The load post of our balance moves straight up and down between two parallel guides. Origin on the lower guide's plane, on the pan's axis; y rearward, z up, mm.

Guide flexures clamp at (±18.5, -0.5), M3, on planes z 0 and 45. If that 45 is out by 0.01 against the frame, 2 kg placed 46 off centre reads 0.27 g wrong; an adjuster covers 0.04. The pan's carrier sits at z 45, M4 at (±6.5, 0), with a slot 10.15 wide and 2 deep that keeps it square.

The load leaves by a strip on plane y 5, M3 at (0, 3.5). It hangs from a lever nose, 6.6 wide, that crosses the post at z 27.5 to 36. A cradle bolts on at (±18.5, 15.5), plane y 6.5, M3. Underneath: a hook at (-9, 0) and a stop screw at (9, 0), both M4; a fixed stop meets (0, 0).

Rated load 45.1 N, lean 200 N. Room: x ±27, front y -7. Make 3,000 yearly.

The lever has to pass through the post, so I make it a closed frame: 44.4 mm wide, 45 mm high and 10 mm deep at its milled seats, round a window about 30 x 32 mm. A die casting gives this shape cheaply, and only the seats need cutting.

Height is the critical size. Top and bottom are ground to 45 mm, because 0.01 mm costs 0.27 g and the adjuster covers only 0.04 mm.

The upper end is milled to 10 mm front to back, which leaves the carrier's slot 0.15 mm of play. Two raised pads at the rear seat the cradle.

A lean presses the lower bar onto the fixed stop. Taken as a simple beam between the side bars, that is 200 x 37.5 / 4 = 1,875 N mm. Where the strip's screw hole crosses the bar, 6.3 mm high, this gives about 32 MPa, far below the yield of A380. The hook and stop threads go right through the same bar.

The model, in CadQuery:

```python
"""Hanger. The origin is on the pan's axis, 6 mm below the lower guide's plane: z here is the brief's z plus 6."""

from math import radians, tan
import cadquery as cq

FLEX_PITCH = 12
BUNG_AT = (-9, 0)
GUIDE_Z = (6, 51)
GUIDE_REAR = (18.5, -6.5)
LOAD_Y = 5
LINK_Z = 14.5
HANGER_W, HANGER_BAR, HANGER_Y, PAD_Y = 44.4, 6.9, -5, 6.5
HUB_SCREW_X = 6.5
UP_STOP = (9, 0)
STOCK = 0.5
CRADLE_SCREW_Z = 21.5


def rounded(width, depth, radius, at=((0, 0),)):
    return cq.Sketch().push(list(at)).rect(width, depth).reset().vertices().fillet(radius)


PITCH = {2.5: 0.45, 3: 0.5, 4: 0.7}
TOP = (0, 0, 1)
UNDER = (0, 0, -1)
REAR = (0, 1, 0)


def tapped(holes):
    """Cutters for holes (mouth, normal of the face, thread, depth, through); a blind one is drilled 4 pitches deeper."""
    cutters = []
    for at, normal, d, depth, through in holes:
        r, core, end = d / 2, (d - PITCH[d]) / 2, depth + 4 * PITCH[d]
        tip = [(0, -depth)] if through else [(core, -depth), (core, -end), (0, -end - core * tan(radians(31)))]
        cutter = (
            cq.Workplane("XZ")
            .polyline([(0, 0), (r, 0), (r, -depth), *tip])
            .close()
            .revolve(360, (0, 0, 0), (0, 1, 0))
        )
        cutters.append(cutter.val().moved(cq.Plane(origin=at, normal=normal).location))
    return cutters


def slab(x, y, z):
    """A box between the given limits."""
    return cq.Workplane("XY", origin=(x[0], y[0], z[0])).box(
        x[1] - x[0], y[1] - y[0], z[1] - z[0], centered=False
    )


HALF_PITCH = FLEX_PITCH / 2
LINK_HOLE_Z = LINK_Z - HALF_PITCH + 1
CRADLE_SCREWS = [(s * GUIDE_REAR[0], CRADLE_SCREW_Z) for s in (-1, 1)]
HANGER_HOLES = [
    *[((s * GUIDE_REAR[0], GUIDE_REAR[1] + HALF_PITCH, z), way, 3, 7, False)
      for z, way in zip(GUIDE_Z, (UNDER, TOP)) for s in (-1, 1)],
    *[((s * HUB_SCREW_X, 0, GUIDE_Z[1]), TOP, 4, 7.5, True) for s in (-1, 1)],
    *[((*at, GUIDE_Z[0]), UNDER, 4, 7.5, True) for at in (BUNG_AT, UP_STOP)],
    ((0, LOAD_Y, LINK_HOLE_Z), REAR, 3, 10, True),
    *[((x, PAD_Y, z), REAR, 3, 11.5, True) for x, z in CRADLE_SCREWS],
]
HANGER_FACE = cq.Plane(origin=(0, HANGER_Y, sum(GUIDE_Z) / 2), xDir=(-1, 0, 0), normal=REAR)
HANGER_H = GUIDE_Z[1] - GUIDE_Z[0] + 2 * STOCK + 0.2
HANGER_DEPTH = LOAD_Y + STOCK - HANGER_Y
HANGER_NECK_Z = GUIDE_Z[1] - 10

hanger_window = (
    cq.Workplane(HANGER_FACE)
    .placeSketch(rounded(HANGER_W - 2 * HANGER_BAR, HANGER_H - 2 * HANGER_BAR, 2.5))
    .extrude(HANGER_DEPTH, taper=2)
)
pads = (
    cq.Workplane(HANGER_FACE)
    .workplane(offset=HANGER_DEPTH)
    .placeSketch(rounded(6, 11, 1, [(x, z - HANGER_FACE.origin.z) for x, z in CRADLE_SCREWS]))
    .extrude(PAD_Y - HANGER_Y - HANGER_DEPTH, taper=5)
)
hanger = (
    cq.Workplane(HANGER_FACE)
    .placeSketch(rounded(HANGER_W, HANGER_H, 0.5))
    .extrude(HANGER_DEPTH, taper=1.5)
    .cut(hanger_window)
    .union(pads)
    .cut(slab((-30, 30), (-10, 10), (GUIDE_Z[1], 60)))
    .cut(slab((-30, 30), (-10, 10), (0, GUIDE_Z[0])))
    .cut(slab((-12.7 / 2, 12.7 / 2), (LOAD_Y, 10), (0, 60)))
    .cut(slab((-30, 30), (LOAD_Y, 10), (HANGER_NECK_Z, 60)))
)
for cutter in tapped(HANGER_HOLES):
    hanger = hanger.cut(cq.Workplane(obj=cutter))

result = hanger
```
